The rolling rear half of a robot's forearm, turned by a gear wheel on its rear end. Distances are from that end.

- Bearings: 140 × 190 at 10–42 mm; 160 × 220 at 359–397 mm. A 180 mm shaft seal at 400–415 mm.
- Gear wheel: 140 mm bore, 9 mm deep; twelve M10 screws in two groups on a 112 mm circle; 3,000 N m peak.
- Front joint at 831 mm: a tube with a 176 mm spigot, 5 mm long, and twelve M12 screws on a 214 mm circle, with an 8 mm dowel at the bottom of that circle.
- Carried, doubled for hard stops: 25 kg at 1,012 mm, 105 kg at 1,758 mm, 150 kg at 1,958 mm.
- Two cables, 35 mm across together, run through and must be reachable from both sides at 563 mm. Flat covers, 92 × 182 mm, close these places.
- A hose bracket, two M8 screws 28 mm apart, sits on top at 740 mm.
- 1,500 a year.

Bearing seats, a wide front collar, side openings and a cable way in one piece point to a cored casting. I take ductile iron, turned and then ground on both bearing seats and the seal's land.

The seats step up toward the front, so that both bearings and the seal slide on from the rear. The bore is 84 mm at the wheel, about 120 mm between the bearings and 170 mm in the open tube, whose wall is 12 mm.

Doubled, the loads bend the shaft with 7.7 kN m at the front bearing. Just behind it, at 148 mm outside and 120 mm inside, that gives about 43 MPa, low for this iron.

Each side has a 64 × 136 mm window in a raised flat pad, which gives the cover a face and puts back some of the metal the window takes. The front collar is 242 mm across, recessed 176 mm for the spigot. At 50 kN each and 0.12 friction, the wheel's screws hold 4.0 kN m.

CAD program (CadQuery, mm):

```python
"""Forearm shaft, along z toward the front. Its rear end lies at z = -165, and its top faces -x."""

from math import cos, radians, sin, tan

import cadquery as cq

STOCK = 4  # the cutters reach at least this far above a finished face, where the casting carries 3 to 4 to be machined off
DRAFT = 2  # ribs and bosses meet the cast walls without fillets
SHIM_T = 1  # between the gear wheel and the rear bearing, as drawn; the shim is chosen at assembly for the bearings' preload
LEAD_IN = 0.8
CAST_BREAK = 1
DRILL_POINT, REAM_STOCK = 140, 0.15
PITCH = {6: 1, 10: 1.5, 12: 1.75}


def polar(r, angle):
    return r * cos(radians(angle)), r * sin(radians(angle))


def groups_of(r, groups, count, step, start=0):
    return [polar(r, start + 360 * g / groups + step * (k - (count - 1) / 2)) for g in range(groups) for k in range(count)]


def revolved(points):
    """A profile of (radius, height[, fillet]) turned about z. It starts at a sharp corner."""
    profile = cq.Workplane("XZ").moveTo(*points[0][:2])
    for k, p in enumerate(points[1:], 1):
        if len(p) == 2:
            profile = profile.lineTo(*p)
            continue
        before, here, after = (cq.Vector(*q[:2]) for q in (points[k - 1], p, points[(k + 1) % len(points)]))
        a, b = (before - here).normalized(), (after - here).normalized()
        half = a.getAngle(b) / 2
        start, end = here + a * (p[2] / tan(half)), here + b * (p[2] / tan(half))
        middle = here + (a + b).normalized() * (p[2] / sin(half) - p[2])
        profile = profile.lineTo(start.x, start.y).threePointArc((middle.x, middle.y), (end.x, end.y))
    return profile.close().revolve(360, (0, 0, 0), (0, 1, 0))


def journal_for(bearing):
    """The ground seat of an inner ring: k5, or m6 from 100 up."""
    return bearing[0] + (0.01 if bearing[0] < 100 else 0.03)


def drill(d, depth, core, deep):
    """A hole that is finished down to its depth; the core drill's full diameter goes deeper."""
    point = core / 2 / tan(radians(DRILL_POINT / 2))
    return revolved([(0, 0.5), (0, -deep - point), (core / 2, -deep), (core / 2, -depth), (d / 2, -depth), (d / 2, 0.5)]).val()


def tapped(d, depth):
    return drill(d, depth, d - PITCH[d], depth + 2.5 * PITCH[d])


def reamed(d, depth):
    return drill(d, depth, d - REAM_STOCK, depth + 2)


def holes(face, spots, tool):
    return face.pushPoints(spots).eachpoint(lambda loc: tool.moved(loc), True)


HOUSING_FRONT = 250
CASE_FLOOR = -155
FRONT_BEARING, REAR_BEARING, FOREARM_SEAL = (160, 220, 38), (140, 190, 32), (180, 220, 15)
FRONT_BEARING_X = 194
THIRD_ANGLE = -38
ROLL_SPIGOT = 9
SHAFT_END = CASE_FLOOR - SHIM_T - ROLL_SPIGOT
COLLAR_X = 666
SHAFT_R = 97
COLLAR_R = 121
SPIGOT_D = 176
SPIGOT_H = 5
COLLAR_SCREWS, COLLAR_DOWEL = [polar(107, 15 + 30 * k) for k in range(12)], [(107, 0)]
ROLL_WHEEL_SCREWS = groups_of(56, 2, 6, 20, THIRD_ANGLE)  # another gear of the drive reaches over the gap between the groups
SHOULDER_4 = FRONT_BEARING_X + FRONT_BEARING[2]
SHAFT_SKIN = [
    (0, SHAFT_END - 3), (74, SHAFT_END - 3), (74, 170, 10), (83, 184), (83, SHOULDER_4 - 3), (93, SHOULDER_4 - 3), (93, 254),
    (SHAFT_R, 258, 3), (SHAFT_R, 616, 12), (COLLAR_R, 630, 3), (COLLAR_R, COLLAR_X + 3), (0, COLLAR_X + 3),
]
SHAFT_ROOM = [
    (0, SHAFT_END - 60), (42, SHAFT_END - 60), (42, -128, 10), (58, -105, 10), (60, 190, 20), (68, 240, 20),
    (85, 280, 20), (85, 600, 20), (80, 625, 20), (80, COLLAR_X + 60), (0, COLLAR_X + 60),
]
OVAL_X, OVAL_L, OVAL_W = 398, 182, 92
OVAL_WINDOW, OVAL_SCREWS = (136, 64), [(0, -80), (-13, 78), (13, 78)]
DRESS_FOOT = cq.Plane((-SHAFT_R - 6, 0, 575), (0, 1, 0), (-1, 0, 0))
DRESS_SCREWS = [(-14, 0), (14, 0)]
REAR_R, FRONT_R, SEAL_R = journal_for(REAR_BEARING) / 2, journal_for(FRONT_BEARING) / 2, FOREARM_SEAL[0] / 2
SHAFT_TURNED = [
    (REAR_BEARING[0] / 2 - 1, SHAFT_END), (REAR_R, SHAFT_END + 1), (REAR_R, -118), (78, -106), (78, 178),
    (FRONT_R, 186), (FRONT_R, SHOULDER_4), (SEAL_R - 1, SHOULDER_4), (SEAL_R, SHOULDER_4 + 2), (SEAL_R, 253), (SHAFT_R + 2, 262),
]

# The oval pads, with their faces milled
grow = 26 * tan(radians(DRAFT))
oval_pad = (
    cq.Workplane("XZ", origin=(0, -(SHAFT_R + 4 - 26), OVAL_X))
    .slot2D(OVAL_L + 6 + 2 * grow, OVAL_W + 6 + 2 * grow, 90)
    .workplane(offset=24)
    .slot2D(OVAL_L + 6, OVAL_W + 6, 90)
    .loft(ruled=True)
    .cut(cq.Workplane("XZ", origin=(0, -SHAFT_R - 1, OVAL_X)).rect(110, 200).extrude(STOCK + 1))
)

# A drafted round boss
boss = (
    cq.Workplane("XZ", origin=(0, -SHAFT_R - 0.8 + 8, OVAL_X + 135))
    .circle(13 + 8 * tan(radians(DRAFT)))
    .extrude(8, taper=DRAFT)
    .faces("<Y")
    .edges()
    .fillet(1)
)

# A drafted pad whose crown lies on the plane
dress_pad = (
    cq.Workplane(DRESS_FOOT)
    .placeSketch(*[
        cq.Sketch().rect(56 + 2 * g, 34 + 2 * g).vertices().fillet(8 + g).moved(cq.Location(cq.Vector(0, 0, level)))
        for level, g in ((-18, 18 * tan(radians(DRAFT))), (-2, 0), (0, -2))
    ])
    .loft(ruled=True)
)

skin = revolved(SHAFT_SKIN).union(oval_pad).union(oval_pad.mirror("XZ")).union(boss).union(dress_pad)
window = cq.Workplane("XZ", origin=(0, 0, OVAL_X)).slot2D(*OVAL_WINDOW, 90).extrude(140, both=True)
casting = skin.cut(revolved(SHAFT_ROOM)).cut(window)

# The casting with its bearing seats turned
blank = casting.cut(revolved([
    (0, SHAFT_END), *SHAFT_TURNED, (COLLAR_R, SHAFT_TURNED[-1][1]), (COLLAR_R, SHAFT_END - STOCK), (0, SHAFT_END - STOCK),
]))

# The collar's face, its spigot seat and the broken rim
collar_face = revolved([
    (0, COLLAR_X - SPIGOT_H - 1),
    (SPIGOT_D / 2, COLLAR_X - SPIGOT_H - 1),
    (SPIGOT_D / 2, COLLAR_X - LEAD_IN),
    (SPIGOT_D / 2 + LEAD_IN, COLLAR_X),
    (COLLAR_R - CAST_BREAK, COLLAR_X),
    (COLLAR_R + 1, COLLAR_X - CAST_BREAK - 1),
    (COLLAR_R + 1, COLLAR_X + STOCK),
    (0, COLLAR_X + STOCK),
])

collar = cq.Workplane("XY", origin=(0, 0, COLLAR_X))
rear_end = cq.Workplane(cq.Plane((0, 0, SHAFT_END), (1, 0, 0), (0, 0, -1)))
collar_side = cq.Workplane("XZ", origin=(0, -COLLAR_R, COLLAR_X - 22))

oval_screws = cq.Workplane("XZ", origin=(0, 0, OVAL_X)).pushPoints(OVAL_SCREWS).circle(3).extrude(140, both=True)
dress_screws = cq.Workplane(DRESS_FOOT).pushPoints(DRESS_SCREWS).circle(4).extrude(-21)

# Each joint has a seat on either link. They line up at the axis's zero: by eye to set the turn count, with gauge pins to calibrate
gauge_seat = cq.Workplane("XZ", origin=(0, SHAFT_R - 9, HOUSING_FRONT + 18)).circle(4).extrude(-11.5)

result = (
    blank.cut(collar_face)
    .cut(holes(collar, COLLAR_SCREWS, tapped(12, 24)))
    .cut(holes(collar, COLLAR_DOWEL, reamed(8, 13)))
    .cut(holes(rear_end, [(x, -y) for x, y in ROLL_WHEEL_SCREWS], tapped(10, 23)))
    .cut(oval_screws)
    .cut(dress_screws)
    .cut(gauge_seat)
    .cut(holes(collar_side, [(0, 0)], tapped(6, 10)))
)
```
